One gear design is to serve two successive stages of a toy's gear train. It joins a large wheel and a small pinion, and turns freely on a fixed steel pin of 1.5 mm. Two go in each toy: 600,000 a year.

Module 0.5, teeth of 20 degrees; the 10-tooth pinion has a profile shift of +0.35 and the 36-tooth gear one of -0.35. Distances along the pin from the wheel's outer face:
1. First place: driven by a 10-tooth pinion 10.5 mm away, which covers 0 to 2.1; drives the next wheel, 10 mm away, at 5.2 to 7.2.
2. Second place: driven by this gear's own pinion, 10 mm away, over 0 to 2.3; drives a 36-tooth gear, 11 mm away, at 3.2 to 6.8.

The stages are 3.2, 4 and 4.5 to 1. The case leaves 7.8 mm along the pin in the first place and 8.0 in the second, and the outer face may rub on its wall. The last stage carries at most 35 mN m on the 36-tooth gear. Grease once, for life.

The ratios and centres give 32 teeth on the wheel and 8 on the pinion. Eight standard teeth would be badly undercut, with only 0.55 mm between root and bore. A shift of +0.35 on the pinion, and -0.35 on the wheel, raises that to 0.72 mm and keeps the centre distances.

The wheel is 2 mm wide. The pinion runs on to 7.5 mm, which covers both mating gears and leaves 0.3 or 0.5 mm along the pin. The hardest tooth force is 35 / 9 = 3.9 N; over 3.6 mm of width that is about 7 MPa at the root, little for acetal. The bore is 1.65 on the 1.5 pin.

Acetal slides well on steel, and moulding makes wheel and pinion true to each other. On itself acetal wears faster than on an unlike plastic such as nylon; at these small tooth forces that will do for a toy, but the teeth depend on their grease. The gate's stub would scrape on the case wall, so it lies in a well of the outer face, 3.4 across and 0.6 deep, 4 mm off the axis.

The model, in CadQuery:

```python
"""Compound gear."""

import math
import cadquery as cq

MODULE, SHIFT, BACKLASH = 0.5, 0.35, 0.1
WHEEL_TEETH = 32
PINION_TEETH = 8
GEAR_PIN_D = 1.5
WHEEL_W = 2
COMPOUND_L = 7.5
WHEEL_GATE, GATE_WELL_D, GATE_WELL_DEPTH = 4, 3.4, 0.6  # a compound gear's gate, from its axis; a well keeps the stub under the face that runs on the case


def polar(start, length, angle):
    return (start[0] + length * math.cos(math.radians(angle)), start[1] + length * math.sin(math.radians(angle)))


def gear_outline(teeth, shift):
    """Involute teeth of 20 degrees, one of them centred on +X."""
    alpha = math.radians(20)
    pitch = MODULE * teeth / 2
    base, root, tip = pitch * math.cos(alpha), pitch + MODULE * (shift - 1.25), pitch + MODULE * (shift + (0.85 if shift > 0 else 1))
    thick = MODULE * (math.pi / 2 + 2 * shift * math.tan(alpha)) - BACKLASH / 2

    def half(r):
        a = math.acos(min(base / r, 1))
        return math.degrees(thick / (2 * pitch) + math.tan(alpha) - alpha - math.tan(a) + a)

    start = max(root, base)
    radii = (start, (start + tip) / 2, tip)
    outline = cq.Workplane("XY").moveTo(*polar((0, 0), root, -half(start)))
    for k in range(teeth):
        mid = 360 * k / teeth
        rising = [polar((0, 0), r, mid - half(r)) for r in radii]
        falling = [polar((0, 0), r, mid + half(r)) for r in reversed(radii)]
        if k > 0:
            outline = outline.lineTo(*polar((0, 0), root, mid - half(start)))
        if start > root:
            outline = outline.lineTo(*rising[0])
        outline = (
            outline.threePointArc(rising[1], rising[2])
            .lineTo(*falling[0])
            .threePointArc(falling[1], falling[2])
        )
        if start > root:
            outline = outline.lineTo(*polar((0, 0), root, mid + half(start)))
    return outline.close()


def bore(d, length, lead=0.2):
    """A hole along Z from 0, with a lead-in at each end."""
    r = d / 2
    return (
        cq.Workplane("XZ")
        .polyline([(0, 0), (r + lead, 0), (r, lead), (r, length - lead), (r + lead, length), (0, length)])
        .close()
        .revolve(360, (0, 0, 0), (0, 1, 0))
    )


gate_well = (
    cq.Workplane("XY")
    .center(WHEEL_GATE, 0)
    .circle(GATE_WELL_D / 2)
    .extrude(GATE_WELL_DEPTH, taper=30)
)

result = (
    gear_outline(WHEEL_TEETH, -SHIFT)
    .extrude(WHEEL_W)
    .union(gear_outline(PINION_TEETH, SHIFT).extrude(COMPOUND_L))
    .cut(bore(GEAR_PIN_D + 0.15, COMPOUND_L, 0.1))
    .cut(gate_well)
)
```
